Job: cover an infrared signalling unit in the side of a factory vehicle, so that its light passes but nobody sees the electronics.

The part lies in a recess with a flat floor, 111 × 49 mm with 3 mm corners. A 70 × 24 window goes through the floor, within 1 mm of its middle, and the unit looks out through it. At one end the recess is only 4.7 mm deep below the vehicle's curved skin, and nothing may stand proud of that skin. The part must stay put without visible fixings.

It gets wiped with alcohol, and now and then a trolley or an elbow knocks it. Splinters are not allowed in the clean room. Quantity: 240 a year.

Glass would splinter, so the pane is dark-tinted polycarbonate. The tint hides the unit; how much of its infrared gets through has to be measured on a sample sheet before ordering, and so does the effect of the wiping alcohol.

The pane is a flat piece, routed from 2 mm sheet with no further shaping; a laser would char the edges of polycarbonate and leave soot on them. At 110 × 48 it has half a millimetre of room on every side of the recess, and its 3 mm corners follow the recess's own.

Two millimetres leaves the face 2.7 mm below the skin at the shallow end, so knocks tend to land on the surround first. The floor's window leaves 12 mm of land above and below and about 20 mm at the ends. That is plenty for a hidden glue line, and the pane needs no holes.

The part in CadQuery (millimetres):

```python
"""Window glass, drawn in its place on the vehicle: x runs along the vehicle from its middle, z up from the ground, and -y out through the skin. The recess's floor is at y = -244."""

import cadquery as cq

HALF_WIDTH = 260
WINDOW_X = 390
WINDOW_Z = 517
PANE_T = 2

BEZEL_FLOOR = -HALF_WIDTH + 16
GLASS = (WINDOW_X - 44, WINDOW_X + 66), (WINDOW_Z - 24, WINDOW_Z + 24)

x, z = GLASS
glass = (
    cq.Workplane("XZ", origin=(sum(x) / 2, BEZEL_FLOOR, sum(z) / 2))
    .rect(x[1] - x[0], z[1] - z[0])
    .extrude(PANE_T)
    .edges("|Y")
    .fillet(3)
)

result = glass
```
